- In a grapple's shell, this part joins the closing cylinder's pin to the pin of a link that drives the other shell. One sits on each side of the cylinder.
- Datum: the shell's pivot axis, x outward and y up.
- Cylinder pin: 60 mm, at (-67, 116). Link pin: 60 mm, at (-12, -135.5).
- The shell's cross tube, 114.3 mm across, is centred at (127, 57); the part is joined to it.
- A lever plate, 15 mm thick, lies against the inner face, is welded to the part and shares the cylinder pin. On the outer side the link's bush begins 26 mm from that plate.
- A retaining disc, 80 mm across, has to pass through on the pivot axis during assembly.
- Load: 118 kN from the cylinder, shared with the lever plate, and 84 kN at the link pin.
- 600 a year.

The two pins lie on opposite sides of the pivot, and the disc has to pass between them. An open C round the pivot would bend like a hook. The plate is therefore closed, with a 90 mm hole on the pivot axis: 5 mm clear of the disc all round, with a band about 55 mm wide behind it that ties one pin to the other.

Thickness is 25 mm, which leaves 1 mm to the link's bush. At the link pin the pressure is 84,000 / (60 × 23) = 61 MPa, with the lead-ins taken off. The stress beside the large hole is put at about 170 MPa, an estimate still to be tested; S355 allows it and welds well.

The outline is notched for the cross tube, so the weld follows an arc. The notch reaches about 234° round the tube, so the plate has to be slid on from the tube's end. A rolled tube may be 1% over its 114.3 mm, or 115.4 mm, and would not enter a notch of the nominal size. The notch is therefore 116 mm, cut with no minus tolerance: that leaves 0.3 mm all round the largest tube and 0.85 mm round a nominal one, which the weld bridges. The lower edge runs out in a hollow of 80 mm radius to avoid a sharp corner. It is cut from plate, and the pin holes are reamed in line after the shell is welded.

The part in FreeCAD (millimetres):

```python
"""Crank. Closed round the pivot, so that its back ties the cylinder's eye to the link's lug."""

import math
import FreeCAD as App
import Part
from FreeCAD import Vector


def polar(r, angle, about=(0, 0)):
    return about[0] + r * math.cos(math.radians(angle)), about[1] + r * math.sin(math.radians(angle))


TUBE = (127, 57)
TUBE_D, TUBE_PLAY = 114.3, 1.7  # a rolled tube may be 1% over, and the plate is slid along it
EYE, EYE_R = polar(134, 120), 62
LUG, LUG_R = polar(136, -95), 58
EAR_T = 25
EAR_ROOT_R = 52
RELIEF_R = 45  # way in for the retaining disc
CRANK_BLEND, CRANK_BLEND_R = (179, -138), 80
CRANK_TAIL, CRANK_TAIL_R, CRANK_ROOT = (239, -64), 12, (176, 30)
PIN_D = 60
LEAD_IN = 1


def tangent(a, b):
    """Where a taut line leaves circle a and meets circle b; a negative radius is a hollow."""
    (x0, y0, r0), (x1, y1, r1) = a, b
    way = math.degrees(math.atan2(y1 - y0, x1 - x0) - math.asin((r1 - r0) / math.hypot(x1 - x0, y1 - y0)))
    return polar(r0, way - 90, (x0, y0)), polar(r1, way - 90, (x1, y1)), way


def belt(*stations):
    """The face inside a taut line round corners (x, y) and circles (x, y, r), taken anticlockwise."""
    circles = [(*s, 0)[:3] for s in stations]
    runs = [tangent(a, b) for a, b in zip(circles, circles[1:] + circles[:1])]
    edges = []
    for (x, y, r), before, after in zip(circles, runs[-1:] + runs[:-1], runs):
        if r:
            wrap = (after[2] - before[2]) % 360 if r > 0 else -((before[2] - after[2]) % 360)
            middle = polar(r, before[2] + wrap / 2 - 90, (x, y))
            edges.append(Part.Arc(Vector(*before[1], 0), Vector(*middle, 0), Vector(*after[0], 0)).toShape())
        edges.append(Part.LineSegment(Vector(*after[0], 0), Vector(*after[1], 0)).toShape())
    return Part.Face(Part.Wire(edges))


def seats(plate, spots, d, t):
    """Bored holes with a lead-in at both ends."""
    r = d / 2
    for x, y in spots:
        plate = plate.cut(Part.makeCylinder(r, t, Vector(x, y, 0)))
        plate = plate.cut(Part.makeCone(r + LEAD_IN, r, LEAD_IN, Vector(x, y, 0)))
        plate = plate.cut(Part.makeCone(r, r + LEAD_IN, LEAD_IN, Vector(x, y, t - LEAD_IN)))
    return plate


def shell_plate_outline(*stations):
    """A plate that sits on the cross tube."""
    notch = Part.Face(Part.Wire(Part.makeCircle((TUBE_D + TUBE_PLAY) / 2, Vector(*TUBE, 0))))
    outline = belt(*stations).cut(notch)
    return max(outline.Faces, key=lambda f: f.Area)


outline = shell_plate_outline((*EYE, EYE_R), (*LUG, LUG_R), (*CRANK_BLEND, -CRANK_BLEND_R), (*CRANK_TAIL, CRANK_TAIL_R), CRANK_ROOT, (*TUBE, EAR_ROOT_R))
crank = outline.extrude(Vector(0, 0, EAR_T))
crank = crank.cut(Part.makeCylinder(RELIEF_R, EAR_T))
crank = seats(crank, [EYE, LUG], PIN_D, EAR_T)

result = crank
Part.show(result)
```
